A spiral-sprung wheel on the chest has a soft centre. This disc lies under its ring, keeps the ring round its post, and ends its travel.

Heights are from the seat's face:
- post journal 7.5 mm across
- wheel underside at 0.4; its fixed hub, radius 5.8, covers the disc's middle
- groove in the ring for gluing: radius 20.05 to 21.35, 1.8 deep, with a web 2.7 wide at +X; glue must not reach the spiral, which begins inside radius 19.2
- recess in the seat: radius 21.6, 1.4 deep, holding a fixed lug from radius 6.05 to 19.15 and 24° wide, opposite the web
- turned by hand at its teeth, radius 26.9, ±90° from rest, then stops; the spirals ask 0.06 N m there, and the stop takes what the hand adds
- a rubber loop may press the ring sideways with a few newtons

Fifty are needed a year.

With only 1.8 mm between recess and wheel, the bearing has to be a thin plate. Its floor is 1.2 mm thick, with 0.3 mm free below it and 0.3 below the hub. A 7.9 mm bore runs on the journal with 0.2 mm play a side.

An arc of 204° is cut through the floor; less the 24° lug, that leaves 180° of travel. The spirals push the ring back from its stop, so the lug takes only what the hand adds. A 10 N push at the teeth gives 0.27 N m, of which 0.21 N m reaches the lug: 17 N at its middle radius, 12.6 mm. With the push itself the journal may bear 27 N, which bends the 1.85 mm collar between bore and arc, taken as a clamped half ring, at about 35 MPa. PLA bears some 50 MPa, which a push of about 14 N reaches, and a thumb easily gives 30 N: as drawn, the collar would break at the stop. The arc must start at radius 9 instead of 5.8, and the seat's lug at 9.25 instead of 6.05. A 30 N push then puts 53 N on the lug, at its new middle radius of 14.2 mm, and up to 83 N on the journal. That bends the collar, now 5.05 mm wide, at about 22 MPa.

The rim is 1 mm wide and stands 1.2 mm into the ring's groove, with a 3 mm gap that fits the web and so sets the angle. Inside it a land of 0.6 mm seats against the wheel, and then a trough 0.3 mm deep catches glue before the spiral. Along the arc only a 0.2 mm ledge of the trough is left, so glue that passes the land there must be wiped off through the opening before it sets.

PLA printed flat on its floor keeps the disc true and needs no support.

CAD program (FreeCAD, mm):

```python
"""Large ring guide."""

import FreeCAD as App
import Part
from FreeCAD import Vector

JOURNAL_PLAY = 0.2
LIFT = 0.4  # gap under every wheel
EASE = 0.3
LARGE, SMALL, WRIST = 24, 18, 14
FINGER = 22
COLLAR_POST = 7.5  # the guides' journal
GUIDE = {LARGE: 20.7, SMALL: 14.5, WRIST: 11, FINGER: 10.8}  # mean radius of the rim
GUIDE_WALL, GUIDE_IN, GUIDE_FLOOR, GUIDE_GAP, GUIDE_KEY = 1, 1.2, 1.2, 0.3, 3
DAM = 0.6
MOAT = 1.2
MOAT_DEEP = 0.3
GUIDE_Z = LIFT - GUIDE_GAP - GUIDE_FLOOR
ARC_HALF, ARC_IN, ARC_BACK = 102, 5.8, 1.3  # a lug in the guide's arc stops each train before a spiral is overwound


def sector(inner, outer, middle, half, reach):
    base, axis = Vector(0, 0, -reach), Vector(0, 0, 1)
    shape = Part.makeCylinder(outer, 2 * reach, base, axis, 2 * half)
    shape = shape.cut(Part.makeCylinder(inner, 2 * reach, base, axis))
    return shape.rotated(Vector(0, 0, 0), axis, middle - half)


def guide_arc(size, half, reach, inset=0, middle=180):
    return sector(ARC_IN + inset, GUIDE[size] - ARC_BACK - inset, middle, half, reach)


size = LARGE
journal = COLLAR_POST
drop = 0

inner, outer, under, floor, top = GUIDE[size] - GUIDE_WALL / 2, GUIDE[size] + GUIDE_WALL / 2, GUIDE_Z - drop, LIFT - GUIDE_GAP, LIFT + GUIDE_IN + drop
bore, land = journal / 2 + JOURNAL_PLAY, inner - DAM

points = [(bore, under), (outer, under), (outer, top - EASE), (outer - EASE, top), (inner + EASE, top), (inner, top - EASE), (inner, LIFT), (land, LIFT),
          (land, floor - MOAT_DEEP), (land - MOAT, floor - MOAT_DEEP), (land - MOAT, floor), (bore, floor)]
profile = Part.makePolygon([Vector(x, 0, z) for x, z in points + points[:1]])
guide = Part.Face(profile).revolve(Vector(0, 0, 0), Vector(0, 0, 1), 360)
guide = guide.cut(Part.makeBox(2 * outer, GUIDE_KEY, top, Vector(0, -GUIDE_KEY / 2, LIFT)))
guide = guide.cut(guide_arc(size, ARC_HALF, 2 * top))

result = guide.removeSplitter()
Part.show(result)
```
